- Needed: 30,000 a year, for a small indoor ball drone. It holds the flight board and the battery under the frame.
- Datum: ball centre, z up, nose +y; mm.
- Frame: 42 square, rests on this part at z −23; its opening there is 39.7 square. At the tail a tongue of it, 5.7 wide, reaches down to z −27.8 and closes the notch over the plug's leads.
- Deck: four 1.7 × 6.5 screws from below at (±17, ±6.5), heads at z −27; the deck's bosses end at z −24.05.
- Board: 36 square, shoulder screws at (±12.75, ±12.75) seated at z −25.8. It sheds 2.5 W and needs air.
- Battery: slides in from the nose, axis z −39.8, 25.3 × 17.3 at y 21, tapering 0.6° a side to y −28.9. Its socket, 13.2 wide and 4 high at z −41, stands out behind to y −30.3. Its sprung barb, 10 wide, catches behind the nose wall at y 18.65, crest z −26.
- Battery plug: 16 × 6.4, y −35.5 to −30.6, centre z −41, dropped in from above; its blades reach forward to y −25.3. Its cover has screws at (±10.2, −33).
- Two lamp lenses, waist 2.4, at x ±8, z −23.

Two rooms are stacked here: a shallow tray for the board, and a bay for the pack. ABS moulds both in one piece. The tool opens vertically, and a single slide draws the battery's tunnel and the latch's window out at the nose.

The tunnel is 25.6 × 17.6 mm at its mouth and tapers with the pack, so the play stays 0.15 mm a side when the pack is home, and grows as soon as it is pulled. The nose wall is thickened to about 2 mm where the barb catches.

Four posts carry the board. The floor has an 18 mm square opening under it, which the pack covers, and six slots beside the bay that let air through. The deck screws' bosses stop at z −24.2, 0.15 mm short of the deck's, so the rims grip the frame first. Small ribs enter the frame's opening to locate it.

Behind the tunnel is an open-topped well for the plug, with a notch in the tail wall for its leads. Half-round seats in the nose rim hold the lamp lenses.

The part in FreeCAD (millimetres):

```python
"""Lower body."""

import math
import FreeCAD as App
import Part
from FreeCAD import Vector

SEAM_Z = 15  # the seam of the ball's cage zigzags this far above and below z 0; the frame's height follows from it
POCKET_H = 1.7
DRAFT, SHUT_DRAFT, DEEP_DRAFT = 1, 3, 0.6
WALL = 1.2
PLAY, LEAD_IN = 0.15, 0.3
BOSS, PILOT, CLEAR = 3.8, 1.35, 2.1  # for 1.7 mm thread-forming screws
SHORT_SCREW = 5
FRAME_TOP = -SEAM_Z + POCKET_H
FRAME_PARTING = FRAME_TOP - WALL
SPLIT_Z = -23  # where frame and lower body meet
BODY, BODY_R, BODY_WALL = 42, 2.5, 1.3
LAMP_X = 8
LAMP_WAIST = 2.4
DUCT_W = 6
BODY_SCREWS = [(x, y) for x in (-17, 17) for y in (-6.5, 6.5)]
BOSS_JOINT_Z, BODY_SCREW_Z = -24.2, -27
BODY_BOTTOM = -31
BAY_W, BAY_REAR, BAY_BOTTOM = 28.2, -37, -49.8
PLINTH_W, PLINTH_H = 21.4, 1
BAY_WINDOW_W, BAY_WINDOWS, BAY_GATE_Y = 18, [(-27, -7), (-1, 17)], -4  # in the floor
FLOOR_WINDOW = 9  # half the width of the square opening under the board
FLOOR_VENT_X, FLOOR_VENT_L, FLOOR_VENT_PITCH = (15.2, 18.2), 5, 13  # cooling air for the board, beside the bay
PACK_Z = -39.8
TUNNEL_W, TUNNEL_H, TUNNEL_END = 25.6, 17.6, -29.2
CONTACT_Z = -41
PLUG_W, PLUG_H = 16, 6.4
SOCKET_W = 12.2
SOCKET_BARB = 0.5
COVER_SCREWS = [(-10.2, -33), (10.2, -33)]
LATCH_W = 10
LATCH_T = 1.1
LATCH_TOP = -27.1
LATCH_CATCH = 18.65
LATCH_PLAY = 0.3
BOARD_T = 1
BOARD_TOP = -24
BOARD_HOLES = [(x, y) for x in (-12.75, 12.75) for y in (-12.75, 12.75)]  # the 25.5 mm flight-controller pattern
GROMMET_LIP = 1
LIP_SQUEEZE = 0.2
SHOULDER_H = BOARD_T + 2 * (GROMMET_LIP - LIP_SQUEEZE)
POST_TOP = BOARD_TOP - (BOARD_T + SHOULDER_H) / 2
INSIDE = BODY / 2 - BODY_WALL
RIM = BODY / 2 - (FRAME_PARTING - SPLIT_Z) * math.tan(math.radians(DRAFT))
FLOOR_Z = BODY_BOTTOM + WALL


def lean(height, draft=DRAFT):
    return abs(height) * math.tan(math.radians(draft))


def oblong(x0, x1, y0, y1, radius=0):
    return min(x0, x1), max(x0, x1), min(y0, y1), max(y0, y1), radius


def square(half, radius=0):
    return oblong(-half, half, -half, half, radius)


def outline(plan, inset, z):
    """The wire of an oblong plan at height z, drawn in by the inset."""
    x0, x1, y0, y1, radius = plan
    x0, x1, y0, y1 = x0 + inset, x1 - inset, y0 + inset, y1 - inset
    if not radius:
        return Part.makePolygon([Vector(x0, y0, z), Vector(x1, y0, z), Vector(x1, y1, z), Vector(x0, y1, z), Vector(x0, y0, z)])
    r = radius - inset
    centres = [(x1 - r, y1 - r), (x0 + r, y1 - r), (x0 + r, y0 + r), (x1 - r, y0 + r)]
    arcs = [Part.makeCircle(r, Vector(x, y, z), Vector(0, 0, 1), 90 * i, 90 * i + 90) for i, (x, y) in enumerate(centres)]
    edges = []
    for arc, following in zip(arcs, arcs[1:] + arcs[:1]):
        edges += [arc, Part.makeLine(arc.Vertexes[-1].Point, following.Vertexes[0].Point)]
    return Part.Wire(edges)


def drafted(plan, wide, narrow, draft=DRAFT):
    """The plan, full size at height wide, drawn in by the draft toward height narrow."""
    return Part.makeLoft([outline(plan, 0, wide), outline(plan, lean(narrow - wide, draft), narrow)], True, True)


def drafted_disc(d, x, y, wide, narrow, draft=DRAFT):
    """The same for a disc."""
    height = abs(narrow - wide)
    low, high = d / 2, d / 2 - lean(height, draft)
    if narrow < wide:
        low, high = high, low
    cone = Part.makeCone(low, high, height, Vector(x, y, min(wide, narrow)))
    if x < 0:  # the seam faces the outer wall
        cone.rotate(Vector(x, y, 0), Vector(0, 0, 1), 180)
    return cone


def along_y(plan, wide, narrow, z, draft=DEEP_DRAFT):
    """The same along y, with its middle at height z."""
    prism = drafted(plan, wide, narrow, draft)
    prism.Placement = App.Placement(Vector(0, 0, z), App.Rotation(Vector(1, 0, 0), -90))
    return prism


def pilot_hole(x, y, mouth, floor, d=PILOT):
    countersink = drafted_disc(d + 2 * LEAD_IN, x, y, mouth, mouth + math.copysign(0.6, floor - mouth), 35)
    return drafted_disc(d + 0.05, x, y, mouth, floor, 0.5).fuse(countersink)


def arch(x, z, d, y0, y1, mouth, draft=SHUT_DRAFT):
    """A round-ended notch through a wall that stands between y0 and y1, open toward the height mouth."""
    way = math.copysign(1, mouth - z)
    side, drop = d / 2 * math.cos(math.radians(draft)), -way * d / 2 * math.sin(math.radians(draft))
    foot = side + lean(mouth - z - drop, draft)
    left, right = Vector(x - side, y0, z + drop), Vector(x + side, y0, z + drop)
    arc = Part.Arc(left, Vector(x, y0, z - way * d / 2), right).toShape()
    sides = Part.makePolygon([right, Vector(x + foot, y0, mouth), Vector(x - foot, y0, mouth), left])
    return Part.Face(Part.Wire([arc] + sides.Edges)).extrude(Vector(0, y1 - y0, 0))


def tunnel(grow, radius, front, rear):
    """The battery's tapered tunnel, or what lies that far outside or inside it."""
    grow += lean(front - BODY / 2, DEEP_DRAFT)
    return along_y(oblong(-TUNNEL_W / 2 - grow, TUNNEL_W / 2 + grow, -TUNNEL_H / 2 - grow, TUNNEL_H / 2 + grow, radius), front, rear, PACK_Z)


def bay_tunnel(front):
    return tunnel(0, 2 + lean(front - BODY / 2, DEEP_DRAFT), front, TUNNEL_END)


def latch_window(front):
    half_w, half_h = (size + lean(front - LATCH_CATCH - LATCH_PLAY, SHUT_DRAFT) for size in (LATCH_W / 2 + 0.3, 1.35))
    return along_y(oblong(-half_w, half_w, -half_h, half_h), front, LATCH_CATCH - 0.2, LATCH_TOP - LATCH_T, SHUT_DRAFT)


def plug_rooms():
    """The room down which the battery plug slides, the slot for its blades and the pack's socket, and the tunnel's open top under the cover."""
    slot = SOCKET_W / 2 + SOCKET_BARB + 0.25
    return [drafted(oblong(-PLUG_W / 2 - 0.3, PLUG_W / 2 + 0.3, BAY_REAR + 1.3, TUNNEL_END - 1.2, 0.3), BODY_BOTTOM, BAY_BOTTOM + WALL, DEEP_DRAFT),
            drafted(oblong(-slot - 0.2, slot + 0.2, TUNNEL_END - 2, -BODY / 2 - 1.5), BODY_BOTTOM, CONTACT_Z - PLUG_H / 2),
            drafted(oblong(0.5 - TUNNEL_W / 2, TUNNEL_W / 2 - 0.5, TUNNEL_END + 0.1, -BODY / 2 - 0.05), BODY_BOTTOM, BODY_BOTTOM - 3, SHUT_DRAFT)]


def cover_screw_holes():
    return [pilot_hole(x, y, BODY_BOTTOM, BODY_BOTTOM - SHORT_SCREW + 0.4) for x, y in COVER_SCREWS]


def underside_pockets():
    """Seats for the heads of the body screws, and cores under the bosses of the cover's screws."""
    return ([drafted_disc(3.8, x, y, BODY_BOTTOM, BODY_SCREW_Z) for x, y in BODY_SCREWS]
            + [drafted(oblong(side * (PLUG_W / 2 + 1.2), side * (BAY_W / 2 - 1.35), BAY_REAR + 1.3, TUNNEL_END - 1.1, 1), BAY_BOTTOM - PLINTH_H, BODY_BOTTOM - SHORT_SCREW - 0.6, DEEP_DRAFT) for side in (-1, 1)])


foot, rib = RIM + lean(SPLIT_Z - BODY_BOTTOM), INSIDE + 0.05
body = drafted(square(foot, BODY_R), BODY_BOTTOM, SPLIT_Z)
body = body.cut(drafted(square(RIM - WALL, BODY_R - WALL), SPLIT_Z, FLOOR_Z))
body = body.fuse(drafted(oblong(-BAY_W / 2, BAY_W / 2, BAY_REAR, foot, 1), BODY_BOTTOM, BAY_BOTTOM)).removeSplitter()
# The plinth is a rim that is open at the nose
body = body.fuse(drafted(oblong(-PLINTH_W / 2, PLINTH_W / 2, BAY_REAR + lean(BODY_BOTTOM - BAY_BOTTOM) + 0.05, BAY_WINDOWS[1][1] + 2), BAY_BOTTOM, BAY_BOTTOM - PLINTH_H)).removeSplitter()
body = body.cut(drafted(oblong(WALL - PLINTH_W / 2, PLINTH_W / 2 - WALL, BAY_REAR + 1.5, BODY / 2), BAY_BOTTOM - PLINTH_H, BAY_BOTTOM)).removeSplitter()
body = body.fuse(drafted_disc(4, 0, BAY_GATE_Y, BAY_BOTTOM, BAY_BOTTOM - PLINTH_H, 10)).removeSplitter()  # the sprue is cut flush with this pad
body = body.cut(plug_rooms())
body = body.fuse(drafted(oblong(-0.6, 0.6, BAY_REAR + 0.8, TUNNEL_END - 0.6), BAY_BOTTOM + WALL, CONTACT_Z - PLUG_H / 2)).removeSplitter()
body = body.cut(cover_screw_holes())
# Posts for the board, and bosses for the body screws
body = body.fuse([drafted_disc(BOSS + 0.5, x, y, FLOOR_Z, POST_TOP) for x, y in BOARD_HOLES]).removeSplitter()
body = body.cut([pilot_hole(x, y, POST_TOP, BODY_BOTTOM + 0.9) for x, y in BOARD_HOLES])
for x, y in BODY_SCREWS:
    body = body.fuse([drafted_disc(6, x, y, FLOOR_Z, BODY_SCREW_Z + 1), drafted_disc(BOSS + 0.3, x, y, BODY_SCREW_Z + 1, BOSS_JOINT_Z)]).removeSplitter()
    body = body.cut(drafted_disc(CLEAR + 0.1, x, y, BOSS_JOINT_Z, BODY_SCREW_Z))
body = body.cut(underside_pockets())
body = body.cut([drafted(oblong(side * FLOOR_VENT_X[0], side * FLOOR_VENT_X[1], y - FLOOR_VENT_L / 2, y + FLOOR_VENT_L / 2, 1), FLOOR_Z, BODY_BOTTOM, SHUT_DRAFT)
                 for side in (-1, 1) for y in (-FLOOR_VENT_PITCH, 0, FLOOR_VENT_PITCH)])
body = body.cut(drafted(square(FLOOR_WINDOW, 2), FLOOR_Z, BODY_BOTTOM - 1, SHUT_DRAFT))
# Ribs that enter the frame
ribs = [oblong(side * rib, side * (rib - 1), -1.5, 1.5) for side in (-1, 1)]
ribs += [oblong(x - 1.2, x + 1.2, side * rib, side * (rib - 1)) for x in (-14.6, 14.6) for side in (-1, 1)]
body = body.fuse([drafted(plan, FLOOR_Z, SPLIT_Z + 1.4, DEEP_DRAFT) for plan in ribs]).removeSplitter()
# Seats for the lamps' lenses, notch for the power leads
body = body.cut([arch(side * LAMP_X, SPLIT_Z, LAMP_WAIST + PLAY, INSIDE - 1, BODY / 2 + 1, SPLIT_Z + 1) for side in (-1, 1)])
body = body.cut(drafted(oblong(-DUCT_W / 2 - PLAY, DUCT_W / 2 + PLAY, -BODY / 2 - 1, -INSIDE + 1), SPLIT_Z, FLOOR_Z))
body = body.cut([drafted(oblong(-BAY_WINDOW_W / 2, BAY_WINDOW_W / 2, *span, 2), BAY_BOTTOM, BAY_BOTTOM + 3, SHUT_DRAFT) for span in BAY_WINDOWS])
# The wall is thicker where the latch catches
face = LATCH_CATCH + LATCH_PLAY - lean(LATCH_TOP - FLOOR_Z)
body = body.fuse(drafted(oblong(-LATCH_W / 2 - 1, LATCH_W / 2 + 1, face, RIM - 0.5), FLOOR_Z, SPLIT_Z - 0.4)).removeSplitter()
body = body.cut([bay_tunnel(BODY / 2 + 1), latch_window(BODY / 2 + 1)])

result = body.removeSplitter()
Part.show(result)
```
